A servo tilts a robot's head through an aluminium hub. We need the link between the servo's shaft and that hub. Datum: the servo shaft's seat.

1. Servo shaft: spline of 25 teeth, 6 mm across the tips and 5.5 mm at the roots, 4 mm long, with an M3 thread in its end. An M3 × 20 screw with a washer holds the link on.
2. Hub: a hexagonal socket, 10.04 mm across flats, running from 1.5 to 18.1 mm.
3. A set screw, M3, comes through the hub 15.3 mm from the datum and presses on the link to take out all play.
4. The hub is slid over the link blind, so it must start easily.
5. Torque: 1.6 N m in use, 4.9 N m if the servo stalls. It reverses often.
6. 1,000 a year.

The socket is hexagonal, so I start from 10 mm hexagon bar: the outside then needs no machining. It is sawn and faced to 17 mm. That puts a full flat under the set screw and keeps the washer inside the socket.

At stall, the spline carries 4.9/0.0029 = 1,690 N on 25 teeth, each 4 mm long and 0.25 mm deep, which is about 68 MPa. Steel takes this in both directions and dents less than aluminium under the set screw. The free-cutting grade broaches cleanly.

The spline runs right through. The broach can then pass, and the M3 screw reaches the servo's shaft from the far end. At least 2 mm of wall remains at the flats. The far end's corners are bevelled, so the hub finds its way on. The part is blacked against rust.

The model, in build123d:

```python
"""Coupler."""

import math
from build123d import *

SPLINE_TEETH, SPLINE_D, SPLINE_ROOT = 25, 6, 5.5  # servo spline, 25 teeth
COUPLER_HEX = 10
COUPLER_LENGTH = 17
CUT = Mode.SUBTRACT


def polar(r, degrees):
    return r * math.cos(math.radians(degrees)), r * math.sin(math.radians(degrees))


def rounded(corners, radius=0):
    """A sketch through corners (x, y) or (x, y, radius)."""
    radii = [c[2] if len(c) > 2 else radius for c in corners]
    points = [Vector(*c[:2]) for c in corners]
    arcs = []
    for before, p, after, r in zip(points[-1:] + points, points, points[1:] + points[:1], radii):
        a, b = (before - p).normalized(), (after - p).normalized()
        half = math.acos(a.dot(b)) / 2
        arcs.append((p + a * r / math.tan(half), p + (a + b).normalized() * (r / math.sin(half) - r), p + b * r / math.tan(half)))
    edges = []
    for arc, following, r in zip(arcs, arcs[1:] + arcs[:1], radii):
        if r:
            edges.append(Edge.make_three_point_arc(*arc))
        if (following[0] - arc[2]).length > 1e-6:
            edges.append(Edge.make_line(arc[2], following[0]))
    face = Face(Wire(edges))
    return face if face.normal_at().Z > 0 else -face


def level(sketch, z):
    return sketch.moved(Location((0, 0, z)))


def raised(sketch, z0, z1, draft=0, mode=Mode.ADD, on=Plane.XY):
    """Extrudes a sketch from z0 to z1; it narrows by the draft on its way."""
    for face in sketch.faces():
        face = face if (face.normal_at().Z > 0) == (z1 > z0) else -face
        extrude(on.location * level(face, z0), abs(z1 - z0), taper=draft, mode=mode)


def turned(profile, mode=Mode.ADD):
    """Revolves corners (radius, z) or (radius, z, fillet) about z."""
    revolve(Plane.XZ.location * rounded(profile), Axis.Z, mode=mode)


def hexagon(across_flats):
    return rounded([polar(across_flats / math.sqrt(3), 60 * k) for k in range(6)])


def spline_corners(play=0):
    return [polar(((SPLINE_ROOT, SPLINE_D)[k % 2] + play) / 2, 180 * k / SPLINE_TEETH) for k in range(2 * SPLINE_TEETH)]


with BuildPart() as coupler:
    raised(hexagon(COUPLER_HEX), 0, COUPLER_LENGTH)
    turned([(COUPLER_HEX / 2 - 0.3, COUPLER_LENGTH), (COUPLER_HEX / 2 + 1.7, COUPLER_LENGTH - 2), (COUPLER_HEX / 2 + 1.7, COUPLER_LENGTH)], CUT)
    raised(rounded(spline_corners()), 0, COUPLER_LENGTH, mode=CUT)

result = coupler.part
```
